- Closes the rear end of a small double-acting air cylinder, admits air there and stops the piston. 1,200 a year.
- Datum: the inner face, on which four spacers bear. Depths run rearwards; angles are seen on this face, with the port at 90°.
- Barrel: 30.42 mm outside, 26.99 mm bore, its end 8.13 mm deep. An O-ring 29.87 × 1.78 mm seals round it.
- Piston: stops 7.62 mm deep and must restart at 15 psi against about 22 N of friction.
- Four 6-32 tie bolts on a 39.62 mm circle at 65° and every 90° on; heads 5.74 mm across and 3.5 mm high, bearing 13.72 mm deep.
- Four 6-32 mounting screws on a 42.93 mm circle at 45° and every 90° on, heads sunk in the rear face.
- Port: 1/8 NPT, radial.
- Room: 56 mm across, 23 mm deep.
- Air to 200 psi: 1.0 kN on the head. Bolts pull 1.57 kN each.

The mounting face, barrel seat and seal groove must run true to each other, so I turn the head from 6061-T6 bar, 50.5 mm across, then mill the holes and anodise it. The bolt heads bear 13.72 mm deep; 3.81 mm counterbores sink them and bring the thickness to 17.5 mm.

The seat is 30.48 mm across. Its groove, 33.17 mm across, squeezes the 1.78 mm ring by 23%, and lies 0.7 mm from the mouth.

The port's floor stops 0.8 mm short of that groove. From there a 3 mm hole passes under the barrel's end into the bore, on the pressure side of the seal.

A pad 17.8 mm across and 0.5 mm high stops the piston. A 5 mm slot lets air under it, so at least 411 mm² is exposed: 43 N at 15 psi, about twice the friction.

The model, in CadQuery:

```python
"""Rear head."""

import cadquery as cq

IN = 25.4
edge = 0.2  # broken edges and hole mouths
lead_in = 0.3  # chamfer where one piece enters another
port_pitch, port_taper = IN / 27, 1 / 16
port_gauge_d, port_flank = 0.3736 * IN, 0.8 * port_pitch  # pitch diameter at the mouth; height of the thread
port_d, port_minor_d = port_gauge_d + port_flank, port_gauge_d - port_flank
port_level = 0.25 * IN  # from the head's inner face
port_thread, port_depth = 7, 7.9  # full thread, and the flat floor
gland_width = 0.093 * IN  # for the 1.78 cord
head_d = 1.99 * IN
rear_t = 0.69 * IN
seat_d = 1.2 * IN
rear_seat_depth = 0.32 * IN
seat_land = 0.7  # between the inner face and the barrel seal
seat_groove_d = 1.306 * IN
mount_circle, mount_angle = 1.69 * IN, 45  # four 6-32 socket screws mount the body from either end
tie_circle, tie_angle = 1.56 * IN, 65
bolt_count = 4
bolt_hole_d = 3.8
bolt_bore_d, bolt_bore_depth = 6.1, 0.15 * IN
feed_d, feed_length = 3, 5.5  # from the port's floor past the barrel's end
feed_drop = 0.7  # of the feed hole's axis below the seat's floor
pad_d, pad_height, pad_slot = 0.7 * IN, 0.02 * IN, 5  # stops the piston; the slot lets air under it


def half_section(*corners):
    """A closed outline of (radius, z) corners, to revolve about Z."""
    return cq.Workplane("XZ").polyline(corners).close()


def underside(z=0):
    """A face at height z that looks down; angles on it run the other way round."""
    return cq.Workplane(cq.Plane(origin=(0, 0, z), xDir=(1, 0, 0), normal=(0, 0, -1)))


def chamfered_hole(points, d, depth=None, mouth=edge):
    return points.cskHole(d, d + 2 * mouth, 90, depth)


def head_section(thickness, seat_depth, stop_d, stop_depth):
    """A head with its barrel seat, its seal groove and the piston's stop in the middle; the inner face is z = 0."""
    rim, seat, groove = head_d / 2, seat_d / 2, seat_groove_d / 2
    return half_section(
        (0, -thickness), (rim - edge, -thickness), (rim, edge - thickness), (rim, -edge), (rim - edge, 0),
        (seat + lead_in, 0), (seat, -lead_in), (seat, -seat_land), (groove, -seat_land),
        (groove, -seat_land - gland_width), (seat, -seat_land - gland_width), (seat, -seat_depth),
        (stop_d / 2, -seat_depth), (stop_d / 2, -stop_depth), (0, -stop_depth))


def feed_offset(seat_depth):
    """How far the feed hole lies off the port's axis."""
    return seat_depth + feed_drop - port_level


def cut_port(body, seat_depth):
    """A 1/8 NPT port toward +Y, its thread a plain cone at the major diameter, and the feed hole under the barrel's end."""
    mouth, inward = cq.Vector(0, head_d / 2, -port_level), cq.Vector(0, -1, 0)
    for d, depth in ((port_d, port_thread), (port_minor_d, port_depth)):
        body = body.cut(cq.Solid.makeCone(d / 2, (d - port_taper * depth) / 2, depth, mouth, inward))
    body = body.cut(
        cq.Solid.makeCone(port_d / 2 + lead_in, port_minor_d / 2, port_flank + lead_in, mouth, inward))
    face = cq.Workplane(cq.Plane(origin=mouth, xDir=(-1, 0, 0), normal=(0, 1, 0)))
    return (
        body.copyWorkplane(face)
        .pushPoints([(0, -feed_offset(seat_depth))])
        .hole(feed_d, port_depth + feed_length)
    )


def cut_bolt_holes(body, thickness, circle, angle):
    """Four clearance holes through a head, counterbored at its outer face."""
    inner = body.copyWorkplane(cq.Workplane("XY"))
    body = chamfered_hole(inner.polarArray(circle / 2, angle, 360, bolt_count), bolt_hole_d)
    outer = body.copyWorkplane(underside(-thickness))
    return chamfered_hole(outer.polarArray(circle / 2, -angle, 360, bolt_count), bolt_bore_d, bolt_bore_depth)


head = head_section(rear_t, rear_seat_depth, pad_d, rear_seat_depth - pad_height).revolve(360, (0, 0, 0), (0, 1, 0))
head = head.cut(
    cq.Workplane("XY", origin=(0, 0, -rear_seat_depth))
    .box(pad_d, pad_slot, pad_height, centered=(True, True, False))
)
head = cut_bolt_holes(head, rear_t, mount_circle, mount_angle)
head = cut_bolt_holes(head, rear_t, tie_circle, tie_angle)  # the tie bolts' heads lie in the rear face
head = cut_port(head, rear_seat_depth)

result = head
```
